Each socket face of a toy robot cube needs a fixed contact disc for plug-in modules; 110,000 are needed a year. Measured from the face's centre, five spring pins touch it at (0, 0), (0, 2.4), (3.4, 0), (−4.4, 0) and (0, −5.3) mm, with 0.6 N each and rounded tips whose flat is 0.1 mm across. Modules plug in every 90°, and again 53° on from each, and the outermost contact must tell the quarter turns apart. The disc shows through a 12.3 mm round opening and seats 1.5 mm behind the face, while hole sleeves around it leave a space 17.2 mm square. A child or a test probe may press it with 110 N.

Contacts that work at any angle have to be rings, so this is an etched FR4 board with a 3.6 mm centre pad and rings at 1 mm pitch. The rings are 0.75 mm wide with 0.25 mm gaps, so at nominal sizes the centre of a seated pin lies at least 0.25 mm from a gap. The outer ring is cut in four at 45°. At the 53° positions its pin still lands 0.6 mm clear of a cut. A fifth round gap, from a radius of 5.8 mm to 6.05 mm, leaves this ring 0.75 mm wide too and its quarters apart. Without it the cuts would end 5.9 mm from the centre, and the copper beyond them would join the quarters, so a module could not tell its turn. The copper outside this gap is connected to nothing; it bears on the seat round the opening, level with the rings.

The board is 16.6 mm square, which covers the opening and clears the sleeves. Four 2.2 mm holes at ±5.9 mm take 2 mm plastic stakes and lie hidden outside the opening.

Thickness is 1.6 mm. Taken as a beam between the stakes, 110 N gives 110 × 11.8/4 = 325 N·mm. Over a section modulus of 16.6 × 1.6²/6 = 7.1 mm³, that is 46 MPa, well within what FR4 bears.

The model, in CadQuery:

```python
"""Contact board. Its back lies on z = 0; its contacts, on z = 1.6, look out of the cube and seat 1.5 behind the face. x and y run from the face's centre."""

import cadquery as cq

PAD_R, RING_PITCH, RING_GAP, RING_COUNT, COPPER_T = 1.8, 1, 0.25, 4, 0.035
RING_R = [PAD_R + (k + 0.5) * RING_PITCH + RING_GAP / 2 for k in range(RING_COUNT)]
PLAY = 0.2
CONTACT_W, CONTACT_R, CONTACT_T = 16.6, 2.5, 1.6
CONTACT_STUDS = [(sx * 5.9, sy * 5.9) for sx in (1, -1) for sy in (1, -1)]
CONTACT_STUD_D = 2


def level(z):
    return cq.Workplane("XY").workplane(offset=z)


board = (
    cq.Workplane("XY")
    .rect(CONTACT_W, CONTACT_W)
    .extrude(CONTACT_T)
    .edges("|Z")
    .fillet(CONTACT_R)
    .faces(">Z")
    .workplane()
    .pushPoints(CONTACT_STUDS)
    .hole(CONTACT_STUD_D + PLAY)
)

# etched gaps between the pad, the rings and the outer ring's quarters
gaps = level(CONTACT_T).polarArray(RING_R[-1], 45, 360, 4).rect(RING_PITCH, RING_GAP).extrude(-COPPER_T)
for r in (RING_R[-1] + RING_PITCH, *reversed(RING_R)):  # the first gap parts the outer ring from the copper on the seat
    gaps = gaps.union(
        level(CONTACT_T)
        .circle(r - (RING_PITCH - RING_GAP) / 2)
        .circle(r - (RING_PITCH + RING_GAP) / 2)
        .extrude(-COPPER_T)
    )

result = board.cut(gaps)
```
